The lifting unit of a CNC cutting torch is built on this piece, which bolts flat against a carriage. Heights are from its foot, x from its middle, depths from the carriage's face. The carriage has M8 threads at x = ±26, heights 70 and 260, and ends at 310. In front, two bearing blocks are held by M6 screws at x = ±50, heights 12.5 and 317.5. A slide 118 mm wide runs between them with its back at a depth of 23 mm, passing over the M8 screw heads. Two limit switches, 10 mm thick with a reach of 2 mm on the slide's metal, sense it from heights 43 and 287, each on two M3 screws at x = 14, 5 mm above and below those heights. A valve shelf hangs behind on M6 screws at x = ±35, height 440, with 10 N m; a housing 120 mm wide stands on top at 505, on M6 screws at x = ±30. Sixty a year.

The switches set the thickness. The slide passes at 23 mm and they are 10 mm thick, so a 12 mm plate leaves a gap of 1 mm, half their reach. The M8 heads, 8 mm high, then clear the slide by 3 mm.

Flat bar of aluminium 6061-T6, 125 x 12 mm, is sawn to 505 mm, jig-drilled and anodised. Nothing needs milling. The part above the carriage stands free, and the shelf's 10 N m gives 10,000 / (125 x 12² / 6) = 3.3 MPa.

The back lies flat on the carriage, so the M6 screws for the bearing blocks go in from behind with countersunk heads. The M8 screws go in from the front, through 9 mm holes.

The switches and the shelf screw straight into tapped holes. The housing's two M6 threads run 14 mm down into the top edge, with 3 mm of metal on either side.

The part in CadQuery (millimetres):

```python
"""Lifter back."""

import cadquery as cq

CLEAR = {3: 3.4, 4: 4.5, 5: 5.5, 6: 6.6, 8: 9, 10: 11, 12: 13.5, 16: 17.5}  # clearance holes, ISO 273
LIFT_W = 125
LIFT_H = 505
BACK_T = 12
LIFT_BOLTS = [(x, z) for x in (-26, 26) for z in (70, 260)]
END_BLOCK_T = 25
TOP_BLOCK_Z = 305
BLOCK_SCREW_X = 50
LIFT_SWITCH_ZS = (43, 287)
LIFT_SWITCH_SCREWS = [(14, -5), (14, 5)]
HEAD_SCREWS = (-30, 30)
VALVE_SHELF_BOLTS = [(-35, 440), (35, 440)]


def on_face(points):
    """The (x, z) points in the local coordinates of the ZX plane."""
    return [(z, x) for x, z in points]


BLOCK_ZS = (0, TOP_BLOCK_Z)
BLOCK_SCREWS_AT = [(s * BLOCK_SCREW_X, z + END_BLOCK_T / 2) for z in BLOCK_ZS for s in (-1, 1)]
LIFT_SWITCH_HOLES = [(x, z + dz) for z in LIFT_SWITCH_ZS for x, dz in LIFT_SWITCH_SCREWS]

# A tapped hole is drawn at its thread's diameter.
back = (
    cq.Workplane("XY", origin=(0, -BACK_T, 0))
    .box(LIFT_W, BACK_T, LIFT_H, centered=(True, False, False))
    .copyWorkplane(cq.Workplane("ZX"))
    .pushPoints(on_face(LIFT_BOLTS))
    .hole(CLEAR[8])
    # Clearance holes for ISO 10642 countersunk screws.
    .pushPoints(on_face(BLOCK_SCREWS_AT))
    .cskHole(CLEAR[6], 2 * 1.12 * 6, 90)
    .pushPoints(on_face(LIFT_SWITCH_HOLES))
    .hole(3)
    .pushPoints(on_face(VALVE_SHELF_BOLTS))
    .hole(6)
    .copyWorkplane(cq.Workplane("XY", origin=(0, -BACK_T / 2, LIFT_H)))
    .pushPoints([(x, 0) for x in HEAD_SCREWS])
    .hole(6, 14)
)

result = back
```
